- Lever of a spring-shut guitar capo: carries the string pad and lies in the palm. 200,000 a year; sweaty hands.
- Datum: pivot axis, with y along it from mid-width. Over the strings, at most 16 mm wide.
- Pivot rivet: 4.46 mm shank, shoulder seated at y = -3.9, end rolled over at y = -8. A cap of 13.2 mm bore covers it, seated at y = -7.
- Spring coil: 15.6 mm outside, 10.4 mm inside, y = -5.5 to 6.8. Its 2.6 mm leg pushes the handle back with 64 N, 30 mm down, at y = 3.3.
- Mating lever: closes the hub at y = 7.2; its arm swings 30° below. Shut, the arm's top lies on a plane 0.8 mm above the pivot falling 51°, and rests against the pad's foot, which fills a 1.5 mm gap under the horn. Its stop hits the handle 12.5 to 16.5 mm down, 5.7 mm behind the pivot, with 121 N.
- Pad: 13 mm wide, on a plane 5.2 mm above the pivot falling 16°, out to 71 mm. It carries 60 N at 36 mm. Its bumper needs backing 10.2 mm out.
- Palm: 60 N, 62 mm down.

The coil, the rivet and two long limbs meet at one hub, so I make a single L-shaped die casting in A380 aluminium, painted black. The die pulls along the pivot, with 1.5° of draft in the deep half.

- **Hub:** a ring of 11 mm outer radius round an 8.2 mm room, open below for the arm. A cheek closes one side. It is 1.3 mm thick and thickens toward the handle as the coil climbs away from it.
- **Boss and spigot:** the boss gives the rivet's shoulder its seat at y = -3.9. A 13 mm spigot outside locates the cap.
- **Bar:** it tapers from about 5 mm to under 3 mm, since bending fades toward the tip. At the root, 60 x 25 N mm gives under 30 MPa. A 1.3 mm lip locates the pad's end, and a horn backs the bumper.
- **Handle:** a recess with a ledge holds the spring's leg. Below a knee the handle bends outward into the palm and ends in a small hook.

The part in CadQuery (millimetres):

```python
"""String lever."""

import cadquery as cq
from math import acos, cos, degrees, radians, sin, tan

PIVOT_HEIGHT = 78
WIDTH = 14
HALF = WIDTH / 2
EDGE_R = 0.8
DRAFT, SHORT_DRAFT = 1.5, 3  # in the deep and the shallow half of each die
HUB_R = 11
ROOM_R, ROOM_FILLET = 8.2, 1.2  # room for the coil
CHEEK, CHEEK_R, CHEEK_TILT = 1.3, 7.4, 6.5  # closes the string lever's hub, and thickens toward the handle as the coil climbs
HORN_FILLET, HANDLE_FILLET, RAMP_X, RAMP = 1, 2.5, 1, 25  # blend the cheek into the horn and the handle
BOSS_D, BOSS_Y, BOSS_CONE = 8.4, -3.9, 20  # on the cheek, for the rivet's shoulder
SPIGOT_D, SPIGOT = 13, 1  # outside the cheek, under the cap
HOLE_D = 4.5
BORE_CHAMFER = 0.2
STRING_PARTING = -HALF + CHEEK
BAR_SLOPE, TOP_SLOPE = 16, 18.5
BAR_SEAT, BAR_LENGTH, LIP = 5.2, 73.3, 1.3
HORN = 10.2
HORN_GAP = 1.5  # above the arm, filled by the string pad's foot
BACK_LEAN, INSIDE_LEAN, INSIDE, KNEE = 4, 3, 6.2, 36.5
LONG_SEAT, SEAT_PLAY, SEAT_LEAN = 0.5, 0.4, 5  # the long leg lies in a recess, above a ledge
ARM_SLOPE = 51
ARM_TOP = 0.8
STOP_TO = 16.5
WIRE_D, COIL_R, PITCH, WHOLE_TURNS, COIL_END, COIL_PLAY = 2.6, 6.5, 2.65, 3, 220, 0.25
LONG_LEG = 30.5
KINK = 6
TIP_Y = 3.3  # the kink turns the long leg in from the handle's edge


def slanted(angle):
    """Axes that fall to the left at this angle: (along from the pivot, above that line) gives (x, z)."""
    c, s = cos(radians(angle)), sin(radians(angle))
    return lambda along, above: (-along * c - above * s, -along * s + above * c)


def meet(angle_a, above_a, angle_b, above_b):
    """Where two slanted lines cross."""
    turn = radians(angle_b - angle_a)
    return slanted(angle_a)((above_b - above_a * cos(turn)) / sin(turn), above_a)


def across(y):
    """The sketch plane at y; it faces the near side."""
    return cq.Workplane("XZ", origin=(0, y, 0))


def outline(corners, y, inset=0):
    """A wire at y from corners (x, z, radius), listed counterclockwise and moved inward by the inset."""
    points = [cq.Vector(x, z) for x, z, _ in corners]
    line, end = across(y), None
    for i, (corner, (_, _, radius)) in enumerate(zip(points, corners)):
        before = (points[i - 1] - corner).normalized()
        after = (points[(i + 1) % len(points)] - corner).normalized()
        middle = (before + after).normalized()
        half_angle = before.getAngle(middle)
        centre = corner + middle * (radius / sin(half_angle))
        reach = radius / tan(half_angle)
        convex = after.cross(before).z > 0
        scale = (radius - inset if convex else radius + inset) / radius
        arc = (corner + before * reach, centre - middle * radius, corner + after * reach)
        start, mid, stop = [centre + (p - centre) * scale for p in arc]
        if end is None:
            line = line.moveTo(start.x, start.y)
        elif (start - end).Length > 1e-6:  # some arcs touch
            line = line.lineTo(start.x, start.y)
        line = line.threePointArc((mid.x, mid.y), (stop.x, stop.y))
        end = stop
    return line.close().val()


def rise(length, angle=DRAFT):
    return length * tan(radians(angle))


def drafted(corners, y_from, y_to, angle):
    """An outline drawn along y, narrowing by the draft angle."""
    sections = [outline(corners, y_from), outline(corners, y_to, rise(abs(y_to - y_from), angle))]
    return cq.Workplane(obj=cq.Solid.makeLoft(sections, True))


bar = slanted(BAR_SLOPE)
arm = slanted(ARM_SLOPE)
back, inside = slanted(90 - BACK_LEAN), slanted(90 - INSIDE_LEAN)
HORN_END = ARM_TOP + HORN_GAP
STRING_OUTLINE = [
    (*meet(TOP_SLOPE, HUB_R, 90 - BACK_LEAN, -HUB_R), HUB_R),
    (*meet(TOP_SLOPE, HUB_R, BAR_SLOPE + 90, BAR_LENGTH), 2),  # tip and lip
    (*bar(BAR_LENGTH, BAR_SEAT - LIP), 1.2),
    (*bar(BAR_LENGTH - 2, BAR_SEAT - LIP), 1.2),
    (*bar(BAR_LENGTH - 3, BAR_SEAT), 0.8),
    (*bar(HORN, BAR_SEAT), 0.8),  # horn
    (*meet(ARM_SLOPE, HORN_END, BAR_SLOPE + 90, HORN), 1.2),
    (*arm(0, HORN_END), 1), (*inside(0, -INSIDE), 3),
    (*inside(KNEE, -INSIDE), 5),  # rear handle
    (16.5, -54, 60), (24.3, -71, 10), (24.3, -74.5, 1.5),
    (23, -76.4, 1.3), (24, -PIVOT_HEIGHT, 1.3), (27.5, -PIVOT_HEIGHT, 3),  # hook
    (28.5, -71.5, 10), (20.7, -54, 60),
    (*back(KNEE - 1, -HUB_R), 9)]
# slopes of the cheek's rim where it runs into the two fillets
HORN_TANGENT = ARM_SLOPE - degrees(acos((HORN_FILLET - HORN_END) / (CHEEK_R + HORN_FILLET)))
HANDLE_TANGENT = -90 - INSIDE_LEAN + degrees(acos((HANDLE_FILLET - INSIDE) / (CHEEK_R + HANDLE_FILLET)))
CHEEK_OUTLINE = [
    *STRING_OUTLINE[:7],
    (*meet(ARM_SLOPE, HORN_END, HORN_TANGENT, -CHEEK_R), HORN_FILLET),
    (*meet(HORN_TANGENT, -CHEEK_R, HANDLE_TANGENT, -CHEEK_R), CHEEK_R),
    (*meet(HANDLE_TANGENT, -CHEEK_R, 90 - INSIDE_LEAN, -INSIDE), HANDLE_FILLET),
    *STRING_OUTLINE[9:]]
COIL_ANGLE = 360 * WHOLE_TURNS + KINK + COIL_END
SHORT_Y = STRING_PARTING + COIL_PLAY + WIRE_D / 2
LONG_Y = SHORT_Y + PITCH * COIL_ANGLE / 360
LONG_TIP = inside(LONG_LEG, WIRE_D / 2 - INSIDE - LONG_SEAT - rise(TIP_Y - STRING_PARTING))


def room():
    """What is hollowed out of the lever for the coil, from the tilted floor outward."""
    below = (
        cq.Workplane("ZX", origin=(0, STRING_PARTING, 0))
        .transformed(rotate=(CHEEK_TILT, 0, 0))
        .workplane(offset=rise(COIL_R, CHEEK_TILT))
        .rect(4 * ROOM_R, 4 * ROOM_R)
        .extrude(-WIDTH)
    )
    return (
        cq.Workplane("ZX", origin=(0, STRING_PARTING - 2, 0))
        .circle(ROOM_R - rise(2))
        .extrude(WIDTH + 2, taper=-DRAFT)
        .cut(below)
        .faces("<Y").edges().fillet(ROOM_FILLET)
    )


def long_seat():
    """The long leg's way out of the hub and the wider recess for its end, both open to the far side."""
    corner = (LONG_TIP[0] + WIRE_D / 2 + rise(HALF - TIP_Y, SHORT_DRAFT), LONG_TIP[1])

    def recess(y, length):
        return (
            cq.Workplane("XZ", origin=(corner[0], HALF, corner[1]))
            .transformed(rotate=(0, 0, -SEAT_LEAN))
            .moveTo(-COIL_R / 2, length / 2 - 2 * SEAT_PLAY)
            .rect(COIL_R, length)
            .extrude(HALF - y + WIRE_D / 2 + SEAT_PLAY, taper=SHORT_DRAFT)
        )

    return recess(LONG_Y, LONG_LEG).union(recess(TIP_Y, LONG_LEG - STOP_TO))


def string_lever_casting():
    near_side = (
        drafted(CHEEK_OUTLINE, STRING_PARTING, -HALF, SHORT_DRAFT)
        .faces("<Y").edges().fillet(EDGE_R)
        .union(across(-HALF).circle(SPIGOT_D / 2).extrude(SPIGOT, taper=SHORT_DRAFT))
    )
    # ramp from the thin part of the cheek up to the handle
    wedge = (
        cq.Workplane("XY", origin=(0, 0, -HUB_R))
        .polyline([
            (RAMP_X - 1, STRING_PARTING - rise(1, RAMP)),
            (CHEEK_R, STRING_PARTING - rise(1, RAMP)),
            (CHEEK_R, STRING_PARTING + rise(CHEEK_R - RAMP_X, RAMP)),
        ])
        .close()
        .extrude(HUB_R + CHEEK_R)
    )
    ramp = drafted(CHEEK_OUTLINE, STRING_PARTING, BOSS_Y, DRAFT).intersect(wedge)
    boss = across(BOSS_Y).circle(BOSS_D / 2).extrude(BOSS_Y - STRING_PARTING, taper=-BOSS_CONE)
    return (
        drafted(STRING_OUTLINE, STRING_PARTING, HALF, DRAFT)
        .faces(">Y").edges().fillet(EDGE_R)
        .union(ramp)
        .cut(room())
        .cut(long_seat())
        .union(near_side)
        .union(boss)
    )


casting = string_lever_casting()
d = HOLE_D
y = BOSS_Y

result = (
    casting
    .copyWorkplane(cq.Workplane("ZX", origin=(0, y, 0)))
    .pushPoints([(0, 0)])
    .cskHole(d, d + 2 * BORE_CHAMFER, 90, depth=WIDTH)
)
```
